Beside a robot's gripper hang a camera, a ring light and a distance sensor, together 0.4 kg, and this bracket must hold them steady enough to measure with while the arm starts and stops at up to 3 g. The datum is the point midway between two M5 screws, 24 mm apart, that come down through the tool plate's underside: the camera, 29 mm square, has its axis 23.5 mm outward and M3 threads 54 and 76 mm down; the light's top is 135 mm down, with M4 screws 12 mm to each side of the datum; the sensor's back is 20 mm to one side, with M4 screws 92 and 116 mm down. One is needed per robot, 100 a year, amid coolant mist.

All three devices meet flat faces that are square to each other, so a plain rectangular bar does the job. I saw it from 6061-T6, 18 × 40 × 135 mm, and drill it in a jig; nothing needs milling.

The camera's inner face lies 23.5 − 14.5 = 9 mm from the datum, which makes the bar 18 mm thick with the screws in its middle. The sensor's back at 20 mm makes it 40 mm wide.

Stiffness is ample. At 3 g the devices pull with 12 N, about 115 mm down, and the bar itself with 8 N at its middle. Together that is 1.9 N m on the weak axis, which gives 0.9 MPa and moves the bar's lower end by about 0.008 mm. A bent sheet would be lighter than the bar's 0.26 kg, but far less stiff.

The camera's two M3 screws pass through the bar from the gripper's side. All the other holes are threads: M5, 13 mm deep, on top, and M4, 10 mm deep, below and at the side. The bar is tumbled and left bare.

CAD program (build123d, mm):

```python
"""Camera bracket. The datum, midway between the M5 screws on the bar's top face, is at (-81, 0, -6); -X points outward, -Z down, and the sensor sits on the +Y side."""

from collections import namedtuple
from build123d import *

UP, DOWN = (0, 0, 1), (0, 0, -1)
PITCH = {2.5: 0.45, 3: 0.5, 4: 0.7, 5: 0.8, 6: 1.0, 8: 1.25, 10: 1.5, 12: 1.75}
TAP_DRILL = {2.5: 2.05, 3: 2.5, 4: 3.3, 5: 4.2, 6: 5.0, 8: 6.8, 10: 8.5}
CLEARANCE = {2.5: 2.9, 3: 3.4, 4: 4.5, 5: 5.5, 6: 6.6, 8: 9.0, 10: 11.0, 12: 13.0}
TOOL_PLATE_T = 6
BRACKET, BRACKET_X = (18, 40, 135), -81
CAMERA_TOP = -50
SENSOR_TOP = -90
Drilling = namedtuple("Drilling", "at along d depth tap tap_depth sink ream counterbore pitch", defaults=(0, 0, 0, 0, None, 0))


def tapped(at, along, m, depth):
    return Drilling(at, along, TAP_DRILL[m], depth + 3 * PITCH[m], m, depth)


def clear(at, along, m, thickness, counterbore=None):
    return Drilling(at, along, CLEARANCE[m], thickness + 1, counterbore=counterbore)


def mouth(hole, lift=0.0):
    """The place of a screw's head over a hole."""
    return Plane(Vector(hole.at) - Vector(hole.along) * lift, z_dir=-Vector(hole.along)).location


def drill(holes):
    """Cuts a list of holes, with their threads, countersinks, counterbores and drill points."""
    cutters = []
    for h in holes:
        r = (h.ream or h.d) / 2
        top = h.tap / 2 or r
        side = [(top, 0)]
        if h.sink:
            side = [(h.sink / 2 + 1, 1), (top, top - h.sink / 2)]
        if h.counterbore:
            side = [(h.counterbore[0] / 2, 0), (h.counterbore[0] / 2, -h.counterbore[1]), (top, -h.counterbore[1])]
        if h.tap:
            side += [(top, -h.tap_depth), (r, -h.tap_depth)]
        section = [(0, side[0][1]), *side, (r, -h.depth), (0, -h.depth - 0.6 * r)]
        cutters.append(mouth(h) * Solid.revolve(Face(Wire.make_polygon([(x, 0, z) for x, z in section])), 360, Axis.Z))
    add(cutters, mode=Mode.SUBTRACT)


def outline(points):
    """A sketch whose corners (u, v, r) are rounded by r."""
    with BuildSketch() as s:
        Polygon(*[p[:2] for p in points], align=None)
        for u, v, r in (p for p in points if len(p) == 3):
            fillet(s.vertices().sort_by_distance((u, v, 0))[0], r)
    return s.sketch


def slab(sketch, z0, z1, plane=Plane.XY, mode=Mode.ADD):
    extrude(plane.offset(z0) * sketch, z1 - z0, dir=plane.z_dir, mode=mode)


def block(x0, x1, y0, y1, z0, z1, r=0, mode=Mode.ADD):
    slab(outline([(x, y, r) if r else (x, y) for x, y in ((x0, y0), (x1, y0), (x1, y1), (x0, y1))]), z0, z1, mode=mode)


BRACKET_SCREWS = [(BRACKET_X, s * 12) for s in (-1, 1)]
BRACKET_BOTTOM = -TOOL_PLATE_T - BRACKET[2]
CAMERA_SCREW_Z, SENSOR_SCREW_Z = (CAMERA_TOP - 10, CAMERA_TOP - 32), (SENSOR_TOP - 8, SENSOR_TOP - 32)
BRACKET_HOLES = ([tapped((x, y, -TOOL_PLATE_T), DOWN, 5, 13) for x, y in BRACKET_SCREWS] + [tapped((x, y, BRACKET_BOTTOM), UP, 4, 10) for x, y in BRACKET_SCREWS]
                 + [clear((BRACKET_X + BRACKET[0] / 2, 0, z), (-1, 0, 0), 3, BRACKET[0]) for z in CAMERA_SCREW_Z]
                 + [tapped((BRACKET_X, BRACKET[1] / 2, z), (0, -1, 0), 4, 10) for z in SENSOR_SCREW_Z])

with BuildPart() as p:
    block(BRACKET_X - BRACKET[0] / 2, BRACKET_X + BRACKET[0] / 2, -BRACKET[1] / 2, BRACKET[1] / 2, BRACKET_BOTTOM, -TOOL_PLATE_T)
    drill(BRACKET_HOLES)

result = p.part
```
